This is the lower frame member on the bed side of a carrier's wheel unit. It holds one end of two wheel axles and the pivot shaft on which the unit rocks.

From the pivot axis, along the part:
- A 40 mm pivot shaft passes through at 0 and is welded in.
- M12 axle bolts pass through at ±498 mm, at the same height. They clamp a 30 mm spacer against the wheel side.
- Each axle must move at least 15 mm outward and 5 mm inward to tension its chain.
- Each bolt also passes through an adjuster eye, 24 mm across and 14 mm thick, on the side away from the wheel. The eye's M8 shank runs out through a 4 mm plate welded on the part's end, and a nut there pulls the axle outward.
- A 520 x 56 x 3 mm plate, centred on the pivot shaft, is welded to the side toward the bed.
- Struts of 30 mm square tube stand on the top face, their outer edges at ±512 mm.
- Bending in the vertical plane reaches 630 N m at the pivot.
- In a loaded skid turn each wheel also pushes sideways with 840 N, which this part shares with a like rail on the wheel's other side.
- Mud and rain; 600 a year.

A closed tube would hide the adjusters and could crush under the axle bolts. A channel gives one flat web for the spacer to clamp against, with the adjuster eyes open to a spanner behind it. I use square-edged rolled channel, 50 x 30 x 4 mm, in S355. Its flat 30 mm flange seats the struts fully, and the 42 mm inside height clears the 24 mm eyes.

The pivot hole takes most of the web but little of the bending strength, which lies in the flanges. About 5.2 cm³ remains there, so 630 N m gives 121 MPa. Sideways, about 1.25 cm³ remains. If the two rails share the 840 N evenly, this one bears 420 N x 0.498 m = 209 N m, which gives 167 MPa. Both together make 288 MPa at the flanges' edges, under the 355 MPa yield even without the plate over the middle.

The axle slots are 13 mm wide with 30 mm of travel, centred at ±504 mm. From 498 mm that allows 21 mm outward and 9 mm inward. The bar is sawn to 1,090 mm, which leaves 19.5 mm of web beyond each slot. The slots are milled, and the pivot hole is drilled in a jig so that the shaft stands true to the axles.

The part in CadQuery (millimetres):

```python
"""Inner rail. x runs along it from the pivot axis, y is upright, and z runs from the web's wheel-side face toward the bed."""

import cadquery as cq

CLEAR = {3: 3.4, 4: 4.5, 6: 6.6, 8: 9, 10: 11, 12: 13, 35: 35.5}  # clearance holes
TUBE = 30
RAIL_L, RAIL_H, RAIL_T = 1090, 50, 4  # square-edged rolled channel, on which the struts stand flat; a loaded skid turn bends the rails sideways with 840 N a wheel
SLOT_X, SLOT_TRAVEL = 504, 30
PIVOT_D = 40


def make_outer_rail():
    channel = (
        cq.Workplane("YZ")
        .moveTo(-RAIL_H / 2, 0)
        .lineTo(RAIL_H / 2, 0)
        .lineTo(RAIL_H / 2, TUBE)
        .lineTo(RAIL_H / 2 - RAIL_T, TUBE)
        .lineTo(RAIL_H / 2 - RAIL_T, RAIL_T)
        .lineTo(-RAIL_H / 2 + RAIL_T, RAIL_T)
        .lineTo(-RAIL_H / 2 + RAIL_T, TUBE)
        .lineTo(-RAIL_H / 2, TUBE)
        .close()
        .extrude(RAIL_L / 2, both=True)
    )
    slots = (
        cq.Workplane("XY")
        .pushPoints([(-SLOT_X, 0), (SLOT_X, 0)])
        .slot2D(SLOT_TRAVEL + CLEAR[12], CLEAR[12])
        .extrude(RAIL_T)
    )
    return channel.cut(slots)


rail = make_outer_rail().cut(cq.Workplane("XY").circle(PIVOT_D / 2).extrude(TUBE))

result = rail
```
